This box stands on a servo motor and houses its connections, in coolant spray (IP64). Origin: middle of its footprint on the motor's flat top, x to the rear, z up.

- M4 threads in the motor at x = -18.5 and 8.5, y = ±17.5. Leads come up between x = -23.5 and 3.5, within 13 mm of the middle.
- Behind x = 18.5 lies a cover that must slide out rearwards.
- Rubber gaskets, 2 mm thick, lie under the box and its lid; squeeze both to 1.5 mm.
- Lid: 60.8 by 80.8 mm, M4 screws at x = ±25, y = ±35.
- Terminal board: two M3 screws at x = 12.5, y = ±31, underside at z = 10.5.
- Facing forward: a Pg 16 adapter, 29 mm across, and a Pg 13.5 connector, 28 mm across. On one side: a Pg 9 gland.
- An M4 earth screw inside, with earth carried on to motor and lid.
- Box and lid within 55 mm.

6,000 a year.

The box must be tight, conduct earth and hold threads, so it is die-cast in A380 with walls of about 3 mm at the rim. The walls lean in by 7°, but glands need upright faces. Slides therefore form vertical pads at the front and on one side.

The two front entries are 35 mm apart, which leaves 6.5 mm between adapter and connector. They lie 16 mm above the motor, so the adapter's rim clears it by 1.5 mm. At that height the wall gives about 4.5 mm of thread.

Metal stops, 1.5 mm high, stand under the four base screws and round the lid's screws. They fix the squeeze of both gaskets, and bare metal touches there, so earth passes on without a wire. They also hold the overhanging foot 1.5 mm above the rear cover.

Inside, one window takes all the leads, two pads lift the terminal board, and a boss brings the earth screw up to 11 mm above the box's base.

CAD program (FreeCAD, mm):

```python
"""Terminal box. Here z = 0 is the underside of its floor, 1.5 mm above the motor's top, so heights are 1.5 mm less than in the brief."""

import math
import FreeCAD as App
import Part
from FreeCAD import Vector

REAR_AT = 241
CAST_R = 0.6
CLEAR = {3: 3.4, 4: 4.5}
PITCH = {3: 0.5, 4: 0.7, 5: 0.8, 6: 1}
WINDOW_W, WINDOWS = 26, ((19, 27), (35, 46))  # the leads' ways into the box
BOX_L, BOX_W, BOX_H, BOX_R, BOX_LEAN, BOX_BAND, BOX_WALL = 60, 80, 31, 4, 7, 1.5, 3
BOX_AT = 283.5
GASKET_SET = 1.5
BOX_STOP_D = 7.5
LID_STOP = 2.8
LID_BOSS = 4.7
ENTRY_Z, ENTRY_Y, FRONT_PAD_W, SIDE_PAD_W, REAR_PAD_W = 14.5, 17.5, 68, 27, 24
REDUCER_THREAD = (22.5, 6)
LID_SCREW = (25, 35)
BOX_SCREWS = [(x, y) for x in (-18.5, 8.5) for y in (-17.5, 17.5)]
FLOOR_WINDOW = (REAR_AT + WINDOWS[0][0] + 1 - BOX_AT, REAR_AT + WINDOWS[1][1] - BOX_AT)
EARTH_AT, EARTH_H = (-12, 27), 11
TERMINAL_X = 12.5
TERMINAL_Z = 9
TERMINAL_SCREW_Y = 31
POWER_GLAND = dict(d=20.4, thread=7, flats=24, high=23.5, hexagon=6, cable=11)  # Pg 13.5, DIN 40430
BRAKE_GLAND = dict(d=15.2, thread=7, flats=19, high=22, hexagon=5.5, cable=7)  # Pg 9, DIN 40430


def tan(degrees):
    return math.tan(math.radians(degrees))


def outline(points, z=0):
    """A closed wire through points at height z; a third number rounds that corner."""
    corners = []
    for i, point in enumerate(points):
        corner = Vector(point[0], point[1], z)
        if len(point) == 2:
            corners.append([corner])
            continue
        radius = point[2]
        before, after = points[i - 1], points[(i + 1) % len(points)]
        back = (Vector(before[0], before[1], z) - corner).normalize()
        onward = (Vector(after[0], after[1], z) - corner).normalize()
        half = back.getAngle(onward) / 2
        inward = (back + onward).normalize()
        reach = radius / math.tan(half)
        corners.append([corner + back * reach, corner + inward * (radius / math.sin(half) - radius), corner + onward * reach])
    edges = []
    for i, corner in enumerate(corners):
        edges.append(Part.LineSegment(corners[i - 1][-1], corner[0]).toShape())
        if len(corner) == 3:
            edges.append(Part.Arc(*corner).toShape())
    return Part.Wire(edges)


def rounded_rectangle(length, width, radius, z=0, x=0, y=0):
    a, b = length / 2, width / 2
    return outline([(x - a, y - b, radius), (x + a, y - b, radius), (x + a, y + b, radius), (x - a, y + b, radius)], z)


def slot(x, y, length, radius, z):
    """A slot along y; length is between the centres of its ends."""
    low, high = y - length / 2, y + length / 2
    return Part.Wire([
        Part.LineSegment(Vector(x + radius, low, z), Vector(x + radius, high, z)).toShape(),
        Part.Arc(Vector(x + radius, high, z), Vector(x, high + radius, z), Vector(x - radius, high, z)).toShape(),
        Part.LineSegment(Vector(x - radius, high, z), Vector(x - radius, low, z)).toShape(),
        Part.Arc(Vector(x - radius, low, z), Vector(x, low - radius, z), Vector(x + radius, low, z)).toShape(),
    ])


def tapped(d, thread, depth, pitch=None):
    """The room of a blind tapped hole, from z = 0 downward, ending in the drill's point."""
    core = (d - (pitch or PITCH[d])) / 2
    point = core / tan(59)
    room = Part.makeCylinder(d / 2, thread + 1, Vector(0, 0, -thread))
    return room.fuse([
        Part.makeCylinder(core, depth, Vector(0, 0, -depth)),
        Part.makeCone(0, core, point, Vector(0, 0, -depth - point)),
    ])


LID_SCREWS = [(x * LID_SCREW[0], y * LID_SCREW[1]) for x in (-1, 1) for y in (-1, 1)]
TERMINAL_SCREWS = [(TERMINAL_X, y * TERMINAL_SCREW_Y) for y in (-1, 1)]
LID_TAP, EARTH_TAP, TERMINAL_TAP = (8.8, 10), (7.5, 8.6), (6, 7)
LID_SEAT = BOX_H + GASKET_SET
BOX_FOOT = (BOX_H - BOX_BAND) * tan(BOX_LEAN)
FRONT_WALL, SIDE_WALL = -BOX_L / 2 + 0.2, -BOX_W / 2 + 0.2
FRONT_ENTRIES = [(FRONT_WALL, ENTRY_Y, ENTRY_Z), (FRONT_WALL, -ENTRY_Y, ENTRY_Z)]  # power gland, connector
FRONT_THREADS = [REDUCER_THREAD[0], POWER_GLAND["d"]]
SIDE_ENTRY = (0, SIDE_WALL, ENTRY_Z)


def lid_corners(radius, z):
    """The four corners, out from a circle round each of the lid's screws."""
    size = 10 + 2 * radius
    return [rounded_rectangle(size, size, radius, z, x + math.copysign(5, x), y + math.copysign(5, y)) for x, y in LID_SCREWS]


def floor_window(z=0, less=0):
    length = FLOOR_WINDOW[1] - FLOOR_WINDOW[0]
    return rounded_rectangle(length - 2 * less, WINDOW_W - 2 * less, 3 - less, z, sum(FLOOR_WINDOW) / 2)


def box_room():
    sections = []
    for z in (BOX_WALL, BOX_H):
        less = BOX_WALL + (BOX_H - z) * tan(BOX_LEAN - 1)
        a, b = BOX_L / 2 - less, BOX_W / 2 - less
        sections.append(outline([(-a, -b), (a, -b), (a, b), (-a, b)], z))
    room = Part.makeLoft(sections, True, True)

    posts = []
    for low, high in zip(lid_corners(LID_BOSS + BOX_H * tan(2), 0), lid_corners(LID_BOSS, BOX_H)):
        posts.append(Part.makeLoft([low, high], True, True))
    posts.append(Part.makeCone(4.7, 4.2, EARTH_H, Vector(*EARTH_AT, 0)))
    for x, y in TERMINAL_SCREWS:
        middle = y + math.copysign(3, y)
        low = slot(x, middle, 6, 3.5 + TERMINAL_Z * tan(4), 0)
        high = slot(x, middle, 6, 3.5, TERMINAL_Z)
        posts.append(Part.makeLoft([low, high], True, True))
    room = room.cut(posts)

    room = room.makeFillet(CAST_R, [e for e in room.Edges if e.CenterOfMass.z < BOX_WALL + 0.001])
    top = BOX_WALL + 0.1
    window = Part.makeLoft([floor_window(0, top * tan(4)), floor_window(top)], True, True)
    return room.fuse(window)


def terminal_box_casting():
    sections = []
    for z, less in ((0, BOX_FOOT), (BOX_H - BOX_BAND, 0.1), (BOX_H, 0)):
        sections.append(rounded_rectangle(BOX_L - 2 * less, BOX_W - 2 * less, BOX_R - less / 4, z))
    casting = Part.makeLoft(sections, True, True)
    top = BOX_H - BOX_BAND
    added = []
    # upright pads for the entries: slides form the two that are opened, the others lean one degree
    for wall, width, turn, lean in ((-FRONT_WALL, FRONT_PAD_W, 180, 0), (-SIDE_WALL, SIDE_PAD_W, 270, 0), (-SIDE_WALL, SIDE_PAD_W, 90, 1), (-FRONT_WALL, REAR_PAD_W, 0, 1)):
        foot, slim = wall - top * tan(lean), width / 2 - top * tan(1)
        low = [(wall - 8, -slim - 1), (foot, -slim, 0.8), (foot, slim, 0.8), (wall - 8, slim + 1)]
        high = [(wall - 8, -width / 2 - 1), (wall, -width / 2, 0.8), (wall, width / 2, 0.8), (wall - 8, width / 2 + 1)]
        pad = Part.makeLoft([outline(low), outline(high, top)], True, True)
        pad.rotate(Vector(0, 0, 0), Vector(0, 0, 1), turn)
        added.append(pad)
    up = Vector(0, 0, GASKET_SET)
    rim = Part.Face(rounded_rectangle(BOX_L - 0.6, BOX_W - 0.6, BOX_R, BOX_H)).extrude(up)
    for corner in lid_corners(LID_STOP, BOX_H):
        added.extend(Part.Face(corner).extrude(up).common(rim).Solids)
    for x, y in BOX_SCREWS:
        added.append(Part.makeCylinder(BOX_STOP_D / 2, GASKET_SET, Vector(x, y, -GASKET_SET)))
    casting = casting.fuse(added).removeSplitter()
    return casting.cut(box_room())


holes = []
for entry, d in zip(FRONT_ENTRIES, FRONT_THREADS):
    holes.append(Part.makeCylinder(d / 2, 8, Vector(*entry), Vector(1, 0, 0)))
holes.append(Part.makeCylinder(BRAKE_GLAND["d"] / 2, 7, Vector(*SIDE_ENTRY), Vector(0, 1, 0)))
for x, y in LID_SCREWS:
    holes.append(tapped(4, *LID_TAP).translated(Vector(x, y, LID_SEAT)))
holes.append(tapped(4, *EARTH_TAP).translated(Vector(*EARTH_AT, EARTH_H)))
for x, y in TERMINAL_SCREWS:
    holes.append(tapped(3, *TERMINAL_TAP).translated(Vector(x, y, TERMINAL_Z)))
for x, y in BOX_SCREWS:
    holes.append(Part.makeCylinder(CLEAR[4] / 2, BOX_WALL + GASKET_SET, Vector(x, y, -GASKET_SET)))

result = terminal_box_casting().cut(holes)
Part.show(result)
```
